A post on the vertical slide of a laser head holds up the moving end of a cable chain. From the lower screw row, on the post's centre line: it is fixed to the slide's flat front by M6 threads at x ±15, heights 0 and 60, and the slide ends at 78; the chain's foot bolts to the post's front at x ±18, heights 300 and 322, with M5; an oil manifold takes M4 at heights 98 and 152 on the centre line, and an earth lug M4 at x 22, height 245. Chain, cables and hoses hang on it with about 5 kg, at up to 0.7 g sideways or fore and aft, and every gram rides on the slide; 40 are needed a year.

A straight flat bar is enough, as the slide and the chain's foot can sit on its two flat faces. It is 60 x 12 in 6061-T6, sawn to 350, then drilled and tapped, and weighs about 0.7 kg.

The weak direction is fore and aft. 5 kg at 0.7 g pushes with 34 N about 233 above the slide's edge. That gives 8 N m and 5.5 MPa, and the chain's foot sways about 0.24 mm. This is harmless, because only cables hang there and the head is bolted to the slide itself.

The 12 mm thickness also gives the M5 and M4 screws full threads from the front, so no nuts are needed behind. The bar is 60 wide, which leaves 9.5 of metal beside the chain's screws at ±18. It starts 15 below the lower screw row and ends 13 above the chain's upper one.

The part in FreeCAD (millimetres):

```python
"""Chain mast. z = 0 is the bar's lower end, 15 below the lower screw row; y = 0 is its rear face, which lies on the slide."""

import FreeCAD as App
import Part
from FreeCAD import Vector

FRONT = Vector(0, -1, 0)
REAR = Vector(0, 1, 0)


def both(half, middle=0):
    return (middle - half, middle + half)


def grid(first, second):
    return [(a, b) for a in first for b in second]


CLEAR = {3: 3.4, 4: 4.5, 5: 5.5, 6: 6.6, 8: 9, 10: 11}
MANIFOLD_SCREWS = grid(both(27), [0])
RAIL_SEAT = 725
PLATE_TOP = 60
END_Z = RAIL_SEAT + PLATE_TOP
PEDESTAL_L = 155
SEAT_PLATE = (148, 216, 15)
BEAM_Z = END_Z + PEDESTAL_L + SEAT_PLATE[2]
X_RACK = (76, 127)
CAR_Z = BEAM_Z + X_RACK[1] + PLATE_TOP
MAST, MAST_W, MAST_SCREWS, MAST_MANIFOLD = (60, 12), (75, 425), grid(both(15), (90, 150)), 140
SMALL_CHAIN = (57, 75, 45, 4, 5.5, grid((36, 58), both(18)))
Z_CHAIN_ENDS = (1745, 1590)
MAST_EARTH = (22, -MAST[1], 260)


def at_y(y, points):
    return [(x, y, z) for x, z in points]


def shifted(points, by):
    return [(a + by[0], b + by[1]) for a, b in points]


def swapped(points):
    return [(b, a) for a, b in points]


def holes(points, way, d, depth):
    """Holes into a face that looks along way."""
    return [Part.makeCylinder(d / 2, depth, Vector(*p), way * -1) for p in points]


width, t = MAST
mast = Part.makeBox(width, t, MAST_W[1] - MAST_W[0], Vector(-width / 2, -t, 0))
cuts = holes(at_y(0, shifted(MAST_SCREWS, (0, -MAST_W[0]))), REAR, CLEAR[6], t)
cuts += holes([(x, 0, Z_CHAIN_ENDS[1] - s - CAR_Z - MAST_W[0]) for s, x in SMALL_CHAIN[5]], REAR, 5, t)
cuts += holes([MAST_EARTH], FRONT, 4, t)
cuts += holes(at_y(-t, shifted(swapped(MANIFOLD_SCREWS), (0, MAST_MANIFOLD))), FRONT, 4, t)

result = mast.cut(cuts)
Part.show(result)
```
